- Sits behind the motor in a robot joint, holds the rear shaft bearing and carries the brake and the circuit boards.
- z = 0 is the stator's rear face, rearward positive; the part also stops the stator there during fitting.
- Housing: bore 69.9 up to z = 7, then 82. Six M3 threads on Ø76 in that step, the first 30° from the top.
- Stator: Ø70. Its winding, Ø53.6 to Ø66, stands out to z = 5, and its leads leave at the top.
- Bearing: 30 × 42 × 7 from z = 3.5. It must slide, pushed forward with 150 N by a wave spring 2 high and a 0.3 shim, both 35 × 41.6.
- Brake: seats at z = 14 with a pilot Ø34.95 × 1 and three M3 screws on Ø59, one of them at the bottom; 1.3 N m.
- Board posts: four M2.5 studs on Ø73, the first 45° from the top, same face.
- Yearly need: 400.

Bearing seat and brake pilot have to run true to the housing, so spigot, seat and pilot are turned in one chucking, from 6061-T6.

The spigot is 69.88 across and its thin rim meets the stator's edge, outside the winding. A ring-shaped room from 47 to 68 takes the winding, with 2 mm behind it. The bearing's hub stands inside that ring, so bearing and winding overlap by 1.5 mm in length.

The seat is 42.02, which lets the bearing slide. It ends at z = 12.8, which is bearing, spring and shim added up. The lip left behind it is 1.2 thick. It takes the spring's push, and its 35 mm bore centres the brake.

The flange is 7 thick, enough for the brake and post threads to go right through. A 28 mm wide notch at the top lets the motor's leads out to the rear.

The part in build123d (millimetres):

```python
"""Rear plate. z = 0 is the stator's rear face, and x points to the top.

Names ending in _S are distances from the joint's front face, which lies 67 mm ahead of z = 0.
"""

import math
from build123d import *

SLIP = 0.02
SHRINK = 0.1
EDGE = 0.3  # lead-in and broken edge
CLEAR = {2: 2.4, 2.5: 2.9, 3: 3.4}
STATOR_D = 70
STACK_L = 18
STACK_S = 49
STATOR_SEAT = STATOR_D - SHRINK  # the stator, h7, goes in with the housing at 140 C
BEARING_OD = 42
BEARING_W = 7
SPRING_H = 2
SPRING_SHIM_T = 0.3
PLATE_HUB_D = 47
BAY_D, BAY_S, BRAKE_S = 82, 74, 81  # rear bay, and the two faces of the plate's flange
PLATE_N, PLATE_PCD, PLATE_START = 6, 76, 30
SPIGOT_ID, LEAD_NOTCH_W, LEAD_NOTCH_R = 68, 28, 26
REAR_PLATE_S = STACK_S + STACK_L
REAR_BEARING_S = 70.5
BRAKE_PILOT_D = 35
BRAKE_N = 3
BRAKE_PCD = 59
BRAKE_START = 60
POST_PCD = 73
POST_N = 4
POST_START = 45
UP = (Align.CENTER, Align.CENTER, Align.MIN)


def circle_of(pcd, count, start=0):
    """Points evenly spaced on a circle."""
    turns = [math.radians(start + 360 * k / count) for k in range(count)]
    return [(pcd / 2 * math.cos(t), pcd / 2 * math.sin(t)) for t in turns]


PLATE_HOLES = circle_of(PLATE_PCD, PLATE_N, PLATE_START)
BRAKE_HOLES = circle_of(BRAKE_PCD, BRAKE_N, BRAKE_START)
POST_HOLES = circle_of(POST_PCD, POST_N, POST_START)


def section(outside, inside=()):
    """The half section of a turned piece, in the XZ plane."""
    corners = [*outside, *(inside[::-1] or [(0, outside[-1][1]), (0, outside[0][1])])]
    with BuildSketch(Plane.XZ) as half:
        with BuildLine():
            Polyline([(c[0] / 2, c[1]) for c in corners], close=True)
        make_face()
        for d, z, size in (c for c in corners if len(c) == 3):
            chamfer(half.vertices().sort_by_distance((d / 2, z))[0], size)
    return half.sketch


def band(outside, bore, z, width):
    """The half section of a plain ring."""
    return section([(outside, z), (outside, z + width)], [(bore, z), (bore, z + width)])


REAR_PLATE_T, REAR_FLANGE_Z, REAR_HUB_Z = BRAKE_S - REAR_PLATE_S, BAY_S - REAR_PLATE_S, REAR_BEARING_S - REAR_PLATE_S
REAR_SEAT_Z = REAR_HUB_Z + BEARING_W + SPRING_H + SPRING_SHIM_T
REAR_PLATE_OUTSIDE = [(STATOR_SEAT - SLIP, 0, EDGE), (STATOR_SEAT - SLIP, REAR_FLANGE_Z), (BAY_D - 0.5, REAR_FLANGE_Z, EDGE), (BAY_D - 0.5, REAR_PLATE_T, EDGE)]
REAR_PLATE_INSIDE = [(SPIGOT_ID, 0), (SPIGOT_ID, REAR_HUB_Z), (BEARING_OD + SLIP, REAR_HUB_Z, 0.5), (BEARING_OD + SLIP, REAR_SEAT_Z),
                     (BRAKE_PILOT_D, REAR_SEAT_Z), (BRAKE_PILOT_D, REAR_PLATE_T, EDGE)]  # the bearing slides here on its spring


def notch_outline(x, width, radius):
    """A notch from x out through the rim."""
    with BuildSketch() as outline:
        with Locations((x + math.copysign(12, x), 0)):
            RectangleRounded(24, width, radius)
    return outline.sketch


def lead_notch():
    return notch_outline(LEAD_NOTCH_R, LEAD_NOTCH_W, 4.5)


with BuildPart() as plate:
    revolve(section(REAR_PLATE_OUTSIDE, REAR_PLATE_INSIDE), Axis.Z)
    revolve(band(SPIGOT_ID, PLATE_HUB_D, 0, REAR_FLANGE_Z), Axis.Z, mode=Mode.SUBTRACT)  # room for the end winding
    extrude(lead_notch(), REAR_PLATE_T, mode=Mode.SUBTRACT)
    for size, holes in ((CLEAR[3], PLATE_HOLES), (3, BRAKE_HOLES), (2.5, POST_HOLES)):
        with Locations((0, 0, REAR_FLANGE_Z)), Locations(*holes):
            Cylinder(size / 2, REAR_PLATE_T, align=UP, mode=Mode.SUBTRACT)

result = plate.part
```
